Two pull solenoids close the shutter of a satellite camera through one lever. They need a common mount on the camera's flat bench, two mounts a year.

Datum: the bench's face (height 0), the lever's mid-plane (x = 0) and the camera's lower end (y = 0), in mm.

- Solenoids: 13 diameter, 27 long, 24 g each with plunger. Each has an M6 x 0.5 nose, 8 long. Axes run along y at heights 7.0 and 20.2. The bodies lie below y = 47, the upper one behind a 2 mm spacer.
- Lever: a plate 1.8 thick and 4.6 wide. It rises through the bench at y = 62 and swings 9° about an axis 8.5 below the face.
- Bench threads: M2 at x = ±4.2, y = 57.2 and 71.8.
- Pull: up to 1.5 N each. Launch: 42 g in any direction.

Both plungers share one lever, so their axes must stay parallel and 13.2 mm apart. One milled L in 6061 fixes both threads in a single piece; two folded brackets would add their errors.

The upright stands from y = 47 to 53. At 6 mm thick it gives twelve turns of the fine M6 thread to the lower nose, and as many to the upper one behind its spacer. It is 13 mm wide, like the solenoids, and rounded concentric with the upper one.

Launch puts 0.024 × 412 = 10 N on each solenoid, about 25 mm ahead of the foot's front screws. Between slot, holes and edges, 5.2 mm of the foot's width is left there: 2 × 10 × 25/7.8 = 64 MPa, under a quarter of 6061's yield.

The foot is 3 mm thick and runs to y = 75, with four 2.2 mm holes. A slot 3.4 x 13 mm passes the lever with 0.8 mm on each side and room for its swing.

CAD program (CadQuery, mm):

```python
"""Solenoid bracket. z = 0 lies on the bench."""

import cadquery as cq

CLEAR = {1.6: 1.8, 2: 2.2, 2.5: 2.7, 3: 3.2}
BENCH_X = 13
BENCH = 5
BENCH_TOP = BENCH_X + BENCH
PIVOT_ALONG = 62
SOLENOID_Y = 34
SOLENOID_X = (25, 38.2)
SOLENOID_D = 13
SOLENOID_FACE = 47
UPRIGHT, BRACKET_BASE, BRACKET_END = 6, 3, 75
BRACKET_SCREWS = [(SOLENOID_Y + side * 4.2, along) for along in (SOLENOID_FACE + UPRIGHT + 4.2, BRACKET_END - 3.2) for side in (-1, 1)]
LEVER_SLOT = (3.4, 13)

base = (
    cq.Workplane("XY")
    .moveTo(0, (SOLENOID_FACE + BRACKET_END) / 2)
    .rect(SOLENOID_D, BRACKET_END - SOLENOID_FACE)
    .moveTo(0, PIVOT_ALONG)
    .slot2D(LEVER_SLOT[1], LEVER_SLOT[0], 90)
    .pushPoints([(y - SOLENOID_Y, along) for y, along in BRACKET_SCREWS])
    .circle(CLEAR[2] / 2)
    .extrude(BRACKET_BASE)
)

top = SOLENOID_X[1] - BENCH_TOP
upright = (
    cq.Workplane("XZ", origin=(0, SOLENOID_FACE, 0))
    .moveTo(-SOLENOID_D / 2, 0)
    .lineTo(SOLENOID_D / 2, 0)
    .lineTo(SOLENOID_D / 2, top)
    .threePointArc((0, top + SOLENOID_D / 2), (-SOLENOID_D / 2, top))
    .close()
    .pushPoints([(0, x - BENCH_TOP) for x in SOLENOID_X])
    .circle(3)  # M6 x 0.5
    .extrude(-UPRIGHT)
)

result = base.union(upright)
```
